Two blocks at a crawler's tail meet at an upright seam, their flanks flush. Cover that seam on the left and on the right with one and the same piece. It also serves as ballast, at least 250 g each, and as the part that rubs when the tail swings against a wall.

From the seam, the front block has two M5 threads in its flank, 10 and 34 mm ahead, each 10 mm deep. They lie 18 mm above the rear block's underside. The rear block is 38 mm high and ends 22 mm behind the seam. The body steps outward 48 mm ahead of the seam. Keep within 20 mm of the flank, and within the rear block's height.

The tether's pull does not pass through it. It works in sewage and grit, and nothing on it may snag a rope. Quantity: 60 a year.

For 250 g in so little room the piece has to be steel. A solid 316 block, 61 × 36 × 17 mm, weighs about 285 g, and rubbing cannot wear off a coating that it does not have. It is sawn from flat bar and milled.

It reaches 43 mm ahead of the seam and 18 mm behind it, so it laps both blocks and stays 5 mm clear of the body's step.

The two screw holes lie at mid-height. Given half a turn about its long axis, the block therefore fits the other flank, with its countersinks still outward.

M5 countersunk screws sit flush, so no head catches a rope. The heads wear with the block, and their sockets are only about 2 mm deep: renew the screws while the key still grips. Screws of 25 mm leave 8 mm in the threads. Both faces have 1.5 mm chamfers all round, and the corners are rounded to 3 mm, to slide along a wall.

The part in OpenSCAD (millimetres):

```openscad
/* Side block, as it lies on the right flank. Spans the seam between the front and the rear block; turned over, it fits the left flank.

x = 0 is the flank, y runs forward with the seam at y = -254, and z = 0 is the block's mid-height, 18 mm above the rear block's underside.
The heights in the constants count from the ground, where that underside lies at 84. */

$fn = 96;
eps = 0.01;

CLEARANCE = 5.5;  // M5
SUNK_HEAD = 2.24;  // ISO 10642, in diameters
SIDE_BLOCK = [[0, 17], [-272, -211], [84, 120]];
SIDE_BLOCK_SCREWS = [[-220, 102], [-244, 102]];

thick = SIDE_BLOCK[0][1];
ys = SIDE_BLOCK[1];
zs = SIDE_BLOCK[2];
corner = 3;
chamfer = 1.5;

// A rectangle with rounded corners, drawn in by inset.
module oblong(us, vs, r, inset = 0) {
    offset(r = r - inset)
        translate([us[0] + r, vs[0] + r])
            square([us[1] - us[0] - 2 * r, vs[1] - vs[0] - 2 * r]);
}

// A countersunk through hole, down from a face at z = 0.
module countersunk(d, depth) {
    r = CLEARANCE / 2;
    lead = (SUNK_HEAD * d - CLEARANCE) / 2;
    rotate_extrude()
        polygon([
            [0, -depth - eps],
            [r, -depth - eps],
            [r, -lead],
            [r + lead + eps, eps],
            [0, eps]
        ]);
}

module block() {
    half = (zs[1] - zs[0]) / 2;
    rotate([90, 0, 90])
        hull() {
            linear_extrude(thick)
                oblong(ys, [-half, half], corner, chamfer);
            translate([0, 0, chamfer])
                linear_extrude(thick - 2 * chamfer)
                    oblong(ys, [-half, half], corner);
        }
}

difference() {
    block();
    for (screw = SIDE_BLOCK_SCREWS)
        translate([thick, screw[0], 0])
            rotate([0, 90, 0])
                countersunk(5, thick);
}
```
